A stone clamp swings up to 30° either way under its loader on a single pin, which carries 6.7 kN at rest and 9.4 kN in jolts. The fork above is 50 mm wide overall, with two 12 mm cheeks bored 20.2 mm. Between them turns a 25 mm thick eye with a hardened, greased bush, also 20.2 mm inside. The pin goes in from one side, must not fall through, and is secured on the other with a standard 6 mm linch pin, so that the hire depot can take the clamp apart without tools. It will see grit and rain. 150 are needed a year.

The fit fixes 20 mm. In double shear 9.4 kN gives 15 N/mm². Bending governs: half the load in each cheek makes about 60 N m at the middle, or 76 N/mm². 42CrMo4 carries that with a wide margin and stands up to the hardened bush.

A 28 mm head, 6 mm thick, stops the pin at the first cheek. The shank is 65 mm long. Its 6.3 mm cross hole lies 53.5 mm from the head, so the linch pin sits 0.5 mm off the fork and the swing pin can still turn freely. Beyond the hole about 8 mm of steel remain, and a 1.5 mm chamfer leads the end through the bush.

Head and shank are turned in one piece from bar, then cross-drilled and zinc plated.

The part in build123d (millimetres):

```python
"""Swing pin."""

from build123d import *

PIN_PLAY = 0.3
LINCH = 6
SWING_PIN = 20
CLEVIS = 50
PIN_HEAD_T = 6
WAYS = {"+X": (1, 0, 0), "-X": (-1, 0, 0), "+Y": (0, 1, 0), "-Y": (0, -1, 0), "+Z": (0, 0, 1), "-Z": (0, 0, -1)}
ACROSS = {"+X": "+Y", "-X": "-Y", "+Y": "-X", "-Y": "+X", "+Z": "+X", "-Z": "+X"}
UP = (Align.CENTER, Align.CENTER, Align.MIN)
DOWN = (Align.CENTER, Align.CENTER, Align.MAX)


def at(x=0, y=0, z=0, axis="+Z", across=None):
    """A place whose own z runs along axis; on a level axis its own y points up."""
    return Location(Plane((x, y, z), x_dir=WAYS[across or ACROSS[axis]], z_dir=WAYS[axis]))


def through(d, length, *places):
    """Cuts a hole that reaches half its length to either side of each place."""
    with Locations(*places):
        Cylinder(d / 2, length, mode=Mode.SUBTRACT)


def rims(part, d, *heights):
    """The circular edges of that diameter at those heights."""
    return [e for e in part.edges().filter_by(GeomType.CIRCLE) if abs(e.radius - d / 2) < 0.001 and any(abs(e.arc_center.Z - z) < 0.001 for z in heights)]


def linch_at(grip):
    """How far the linch pin lies from the head of a pin that passes through grip."""
    return grip + LINCH / 2 + 0.5


d = SWING_PIN
grip = CLEVIS
head = PIN_HEAD_T
play = 0

with BuildPart() as part:
    length = grip + 15
    Cylinder(d / 2 + 4, head, align=UP)
    Cylinder((d - play) / 2, length, align=DOWN)
    chamfer(rims(part, d - play, -length), 1.5)
    through(LINCH + PIN_PLAY, d, at(0, 0, -linch_at(grip), "+Y"))

result = part.part
```
